Please design the lower handle of a cable tie gun, 20,000 a year, for damp sites. Datum: main pin axis; x toward the grip, z up, mm.

- Upper handle: 17.2 wide between this handle's walls and 21 at the nose, which rests on their edges; on a 4.8 pin. At rest its nose lies on a line through the pin, falling 23° forward. After 32° its tip must stop at (124, -31).
- Pawl: 17.4 wide, 3.8 pin at (-49, -26). It thrusts a 9 mm strap forward against this handle at x = -60, z = -28 to -37, with 525 N. The tail leaves downward. The pawl's swing ends on a face at x = -45.5, z = -33.5, far side; its spring's leg bears at (-40, -29), near side.
- Cutter lever: cheeks 21.8 apart inside. Its roller, 7 x 21, swings at 14.3 radius about (-26.1, -0.4).
- Return spring: hooks on at (68, -35), pulls 45 N forward.
- Hand: 207 N at x = 105.

The grip load is modest and there are many small seats to provide, so one sheet should supply them all: 1.5 mm S355, folded in a progressive die into a straight channel. Its width is 17.2 plus 0.4 mm of play and a wall each side, or 21 mm, which also passes between the lever's cheeks.

The 525 N thrust is the hard part. One tab folded from one wall would see over 1,000 MPa. Two tabs, one from each wall, are joined by an embossed, welded pad, and a single tab then carries 262 x 4 / (9.7 x 1.5² / 6) = 288 MPa beside it.

Lanced tabs seat the pawl's spring, end its swing and anchor the return spring; that last one leans back, at 60° to the floor, to keep the hook down. The floor's rear end turns up as the closing stop. Notches in the walls clear the roller by 0.8 mm, and one in the floor lets the tail out. Pin holes are 1 mm smaller in the far wall, to seat shouldered pins. Bare S355 would rust on damp sites, so the handle is powder-coated after welding, with its pin holes plugged.

The part in CadQuery (millimetres):

```python
"""Lower handle: origin on the main pin, x toward the grip, z up.

LEVER_PIN, the roller's notch (NOTCH_FRONT, NOTCH_REAR) and LANCE_AT are given in the upper handle's frame at rest:
the same origin, with x raised by JAW_ANGLE.
"""

from math import cos, radians, sin, tan
import cadquery as cq


def turned(point, angle, origin=(0, 0)):
    """Where a point (x, z) lies when its frame is raised by angle and set at origin."""
    c, s = cos(radians(angle)), sin(radians(angle))
    return origin[0] + point[0] * c - point[1] * s, origin[1] + point[0] * s + point[1] * c


def allowance(angle, radius, thickness):
    """Flat length of a bend."""
    return radians(angle) * (radius + K_FACTOR * thickness)


SHEET, BEND_R = 1.5, 1.5  # S355MC, the cold-forming grade of S355
K_FACTOR, CORNER = 0.38, 0.8  # CORNER: the least radius on a punch
LOWER_W = 21
PIN_HOLE = 5
PAWL_HOLE = 4
PIN_STEP = 1  # the hole in which a rivet's tail is set is so much smaller
FLOOR = -40.5  # the lower handle's back, from the main pin
JAW_ANGLE = 23  # the line between the noses, through the main pin
DRIVE_ARM = 14.3  # from the lever pin to the drive pin
ROLLER_D = 7
LEVER_PIN = (-24.2, 9.8)
FLOOR_FRONT, LOWER_TIP = -53.3, 128
ANVIL_X, ANVIL_TOP, ANVIL_FOOT, ANVIL_GAP = -60, -27.6, -37.3, 0.7  # two tabs, one from each wall, with a slit between them
PAD = (10, 3, 1.4)  # the outer tab backs the inner through an embossed pad, projection-welded in one shot: length, width, corner
ANVILS = [(-1, ANVIL_X - SHEET, LOWER_W - 2.5), (1, ANVIL_X - 2 * SHEET - ANVIL_GAP, LOWER_W - 1)]  # wall, front face, reach
WALL_FRONT = ANVIL_X + BEND_R  # stops where the tab's bend begins
END_RAKE = 0.5  # the floor ends short of the walls; its corners are drawn sharp
LOWER_SIDE = [(FLOOR_FRONT, FLOOR, 0), (LOWER_TIP - END_RAKE, FLOOR, 0), (LOWER_TIP, ANVIL_FOOT, 0), (LOWER_TIP, -30.2, 3.5),
              (84, -26.5, 500), (30.5, -24.8, 4), (4.8, 14, 8),
              (-7.8, 1.3, 2), (-11.5, 0.5, 2),  # this shoulder stays between the lever's cheeks
              (*turned((-15, 0), JAW_ANGLE), 0), (WALL_FRONT, WALL_FRONT * tan(radians(JAW_ANGLE)), CORNER),
              (WALL_FRONT, ANVIL_FOOT, 0), (FLOOR_FRONT - END_RAKE, ANVIL_FOOT, 0)]
NOTCH_FRONT, NOTCH_REAR, NOTCH_R, NOTCH_PLAY = -28.8, -13, 2, 0.8  # the roller swings clear in it
OUTLET = (11, 30, 4)  # a notch in the floor lets the tail out, and a pick in to hook the pawl spring: width, length, corner
PAWL_PIN = (-49, -26)
LANCE_AT, LANCE = (-47, -8.5), (3, 4.6, 1.3, 90)  # for the pawl spring, in the upper handle's frame
CATCH_Z, CATCH = -33.5, (3.5, 5.5, 1, 90)  # in the far wall, ends the pawl's swing
ANCHOR_X, ANCHOR = 64, (3.5, 9, 1.5, 60)  # leans back, and so keeps the return spring's hook down
STOP_X, STOP, STOP_RELIEF = 122, (12, 9.9, CORNER, 90), SHEET  # the floor's end, turned up; the upper tip lands on it, behind the hand
PAWL_HUB = 3.5
CATCH_X = PAWL_PIN[0] + PAWL_HUB + BEND_R + SHEET


def outline(work, rows):
    """A closed outline on a workplane, from rows of (x, y, corner radius)."""
    for i, (x, y, radius) in enumerate(rows):
        corner = cq.Vector(x, y)
        before = (cq.Vector(*rows[i - 1][:2]) - corner).normalized()
        after = (cq.Vector(*rows[(i + 1) % len(rows)][:2]) - corner).normalized()
        half = before.getAngle(after) / 2
        start = corner + before * (radius / tan(half))
        work = work.lineTo(start.x, start.y) if i else work.moveTo(start.x, start.y)
        if radius:
            middle = corner + (before + after).normalized() * (radius / sin(half) - radius)
            end = corner + after * (radius / tan(half))
            work = work.threePointArc((middle.x, middle.y), (end.x, end.y))
    return work.close()


def elbow(work, leg, reach, radius, t=SHEET):
    """A square bend in section: its outside corner is the origin, the leg runs along -x and the flange along +y."""
    return outline(work, [(-leg, 0, 0), (0, 0, radius + t), (0, reach, 0), (-t, reach, 0), (-t, t, radius), (-leg, t, 0)])


def channel(work, width, height, radius):
    """A U in section, standing on y = 0."""
    half, inner = width / 2, width / 2 - SHEET
    return outline(work, [(-half, height, 0), (-half, 0, radius + SHEET), (half, 0, radius + SHEET), (half, height, 0),
                          (inner, height, 0), (inner, SHEET, radius), (-inner, SHEET, radius), (-inner, height, 0)])


def tongue(work, width, length, corner):
    """From the origin along +x, with a rounded end."""
    return outline(work, [(0, -width / 2, 0), (length, -width / 2, corner), (length, width / 2, corner), (0, width / 2, 0)])


def lanced_tab(width, length, corner, angle):
    """A tongue bent up from the sheet that lies on z = 0."""
    setback, inset = (BEND_R + SHEET) * tan(radians(angle / 2)), SHEET * tan(radians(angle / 2))
    reach = setback + length - allowance(angle, BEND_R, SHEET)
    rows = [(-1, 0, 0), (setback, 0, BEND_R + SHEET), *[(*turned((reach, z), angle, (setback, 0)), 0) for z in (0, SHEET)],
            (setback - inset, SHEET, BEND_R), (-1, SHEET, 0)]
    tab = outline(cq.Workplane("XZ"), rows).extrude(width / 2, both=True)
    return tab.faces(">Z").edges("not |Y").fillet(corner)


def lower_side():
    """The side view, as a block wider than the handle."""
    notch = (
        cq.Workplane("XZ")
        .center((NOTCH_FRONT + NOTCH_REAR) / 2, 0)
        .rect(NOTCH_REAR - NOTCH_FRONT, 20)
        .extrude(LOWER_W, both=True)
        .intersect(
            cq.Workplane("XZ")
            .moveTo(*LEVER_PIN)
            .circle(DRIVE_ARM + ROLLER_D / 2 + NOTCH_PLAY)
            .extrude(LOWER_W, both=True)
        )
        .edges("|Y and (not >Z)")
        .fillet(NOTCH_R)
        .rotate((0, 0, 0), (0, -1, 0), JAW_ANGLE)
    )
    front, rear = [turned((x, 0), JAW_ANGLE) for x in (NOTCH_FRONT, NOTCH_REAR)]
    return (
        outline(cq.Workplane("XZ"), LOWER_SIDE)
        .extrude(LOWER_W, both=True)
        .cut(notch)
        .edges(
            cq.selectors.NearestToPointSelector((front[0], 0, front[1]))
            + cq.selectors.NearestToPointSelector((rear[0], 0, rear[1]))
        )
        .fillet(1)
    )


def floor_notches():
    """The outlet, and the room round the stop tab."""
    outlet = tongue(cq.Workplane("XY", origin=(FLOOR_FRONT - 1, 0, FLOOR)), OUTLET[0], OUTLET[1] + 1, OUTLET[2]).extrude(SHEET)
    relief = (
        cq.Workplane("XY", origin=(STOP_X - STOP_RELIEF + (STOP[1] + 2) / 2, 0, FLOOR))
        .rarray(1, STOP[0] + STOP_RELIEF, 1, 2)
        .rect(STOP[1] + 2, STOP_RELIEF)
        .extrude(SHEET)
    )
    return outlet.union(relief)


x, z = turned(LANCE_AT, JAW_ANGLE)
down_x, down_z = turned((0, -1), JAW_ANGLE)
lances = [(cq.Plane((x, -LOWER_W / 2, z), (down_x, 0, down_z), (0, 1, 0)), LANCE),
          (cq.Plane((CATCH_X, LOWER_W / 2, CATCH_Z), (-1, 0, 0), (0, -1, 0)), CATCH),
          (cq.Plane((ANCHOR_X, 0, FLOOR), (1, 0, 0), (0, 0, 1)), ANCHOR),
          (cq.Plane((STOP_X, 0, FLOOR), (1, 0, 0), (0, 0, 1)), STOP)]

handle = (
    channel(cq.Workplane("YZ", origin=(0, 0, FLOOR)), LOWER_W, 60, BEND_R)
    .extrude(LOWER_TIP, both=True)
    .intersect(lower_side())
    .cut(floor_notches())
)

for wall, front, reach in ANVILS:
    plane = cq.Plane((front, wall * LOWER_W / 2, ANVIL_FOOT), (-1, 0, 0), (0, 0, wall))
    anvil = elbow(cq.Workplane(plane), WALL_FRONT - front + 1, reach, BEND_R).extrude(wall * (ANVIL_TOP - ANVIL_FOOT))
    handle = handle.union(anvil)

# the pad widens at 45 degrees towards the front
pad_rear = cq.Sketch().rect(PAD[0], PAD[1]).vertices().fillet(PAD[2])
pad_front = (
    cq.Sketch()
    .rect(PAD[0] + 2 * ANVIL_GAP, PAD[1] + 2 * ANVIL_GAP)
    .vertices()
    .fillet(PAD[2] + ANVIL_GAP)
    .moved(cq.Location((0, 0, -ANVIL_GAP)))
)
pad = (
    cq.Workplane("YZ", origin=(ANVIL_X - SHEET, 0, (ANVIL_TOP + ANVIL_FOOT) / 2))
    .placeSketch(pad_rear, pad_front)
    .loft(ruled=True)
)
handle = handle.union(pad).cut(pad.translate((-SHEET, 0, 0)))

for plane, sizes in lances:
    handle = handle.cut(tongue(cq.Workplane(plane), *sizes[:3]).extrude(SHEET))
    tab = lanced_tab(*sizes).val().moved(cq.Location(plane))
    handle = handle.union(cq.Workplane(obj=tab))

for side, step in ((1, 0), (-1, PIN_STEP)):
    pins = (
        cq.Workplane("XZ")
        .circle((PIN_HOLE - step) / 2)
        .moveTo(*PAWL_PIN)
        .circle((PAWL_HOLE - step) / 2)
        .extrude(side * LOWER_W)
    )
    handle = handle.cut(pins)

result = handle
```
